- Outer cover of a small rope clutch, and one of its two bearing plates. The operator must see the pawl through it.
- Datum: the centre of the 70 × 56 mm housing; x right, y up.
- Flanged bearings, 15 mm across and 3.8 mm long under the flange, enter from inside at (-5, 5) and (18, -5.5). They carry 340 and 510 N at worst.
- 3 mm pins reach in at (18.1, 7.4) and (-22, 22).
- A tongue, 6 × 3 mm with round ends and 2.5 mm long, stands at (18, -20).
- M3 screws hold the cover to two spacers at (±31.5, ±24.5).
- A 2 mm key must reach screws at (±31, ±16).
- A small screwdriver must reach pins that turn about (-5, 5) at 19.2 and 16.2 mm radius.
- Required: 20 a year.

Seeing the pawl calls for a clear plate; carrying 510 N calls for one that holds a bearing. Cast acrylic does both at 4 mm, which covers the bearing's 3.8 mm seat. The pressure is 510 / (15 × 3.5) = about 10 MPa.

The rectangle is a laser-cut blank. Seats and slot are milled, since their positions set the shafts. The bearing seats are 14.985 mm with a 0.3 mm lead-in on the inside. The plate is annealed at 80 °C before the bearings go in, because cutting stresses could craze it. Liquid thread lock would do the same, so the cover's screws need a dry patch.

The two pin holes are 3.05 mm, so the cover slides on and is still located. The slot gives the tongue 0.05 mm.

Eight 3.4 mm holes take the cover screws and the key. Two 4 mm holes lie over the pin circles, at (-21.6, -4.6) and (3.1, 19.0). Each pin can be turned under its hole and moved with the housing closed.

The part in CadQuery (millimetres):

```python
"""Outer plate."""

import math
import cadquery as cq

SIDES = (-1, 1)
CLEAR = {3: 3.4, 4: 4.5, 5: 5.5, 6: 6.2}
EDGE = 0.3  # edge break and lead-in
PLATE_W = 70
PLATE_H = 56
OUTER_T = 4
SPACER_T, SPACER_HOLE_Y, MOUNT_X, MOUNT_Y = 7, 24.5, 31, 16
SPACER_X = (PLATE_W - SPACER_T) / 2
DRUM, PAWL, STOP, ANCHOR, HOLDER = (-5, 5), (18, -5.5), (18.1, 7.4), (-22, 22), (18, -20)
DOWEL_D = 3
DOWEL_PLAY = 0.05
BEARING_D = 15
BEARING_SEAT_D = BEARING_D - 0.015  # N7
ENGAGE_R = 19.2
RELEASE_R = 16.2
ACCESS_D, ACCESS_ANGLES = 4, (210, 60)  # holes in the outer plate, through which a screwdriver moves the timing pins
TONGUE_W = 6
TONGUE_T = 3
TONGUE_PLAY = 0.05


def polar(r, angle):
    return r * math.cos(math.radians(angle)), r * math.sin(math.radians(angle))


MOUNTS = [(x * MOUNT_X, y * MOUNT_Y) for x in SIDES for y in SIDES]
CORNERS = [(x * SPACER_X, y * SPACER_HOLE_Y) for x in SIDES for y in SIDES]
ACCESS_HOLES = [
    (DRUM[0] + x, DRUM[1] + y)
    for x, y in (polar(r, angle) for r, angle in zip((ENGAGE_R, RELEASE_R), ACCESS_ANGLES))
]


def clutch_plate(thickness, dowel_hole):
    """What both plates share; they are bored to one pattern from their inside faces."""
    return (
        cq.Workplane("XY")
        .box(PLATE_W, PLATE_H, thickness, centered=(True, True, False))
        # through bores with a chamfer at their mouths
        .faces(">Z").workplane()
        .pushPoints([DRUM, PAWL]).hole(BEARING_SEAT_D)
        .faces(">Z").workplane()
        .pushPoints([STOP, ANCHOR]).hole(dowel_hole)
        .faces("<Z").edges("%CIRCLE").chamfer(EDGE)
        .faces(">Z").workplane()
        .pushPoints(MOUNTS + CORNERS).hole(CLEAR[3])
        .faces(">Z").workplane()
        .pushPoints([HOLDER])
        .slot2D(TONGUE_W + TONGUE_PLAY, TONGUE_T + TONGUE_PLAY)
        .cutThruAll()
    )


result = (
    clutch_plate(OUTER_T, DOWEL_D + DOWEL_PLAY)
    .faces(">Z").workplane()
    .pushPoints(ACCESS_HOLES).hole(ACCESS_D)
)
```
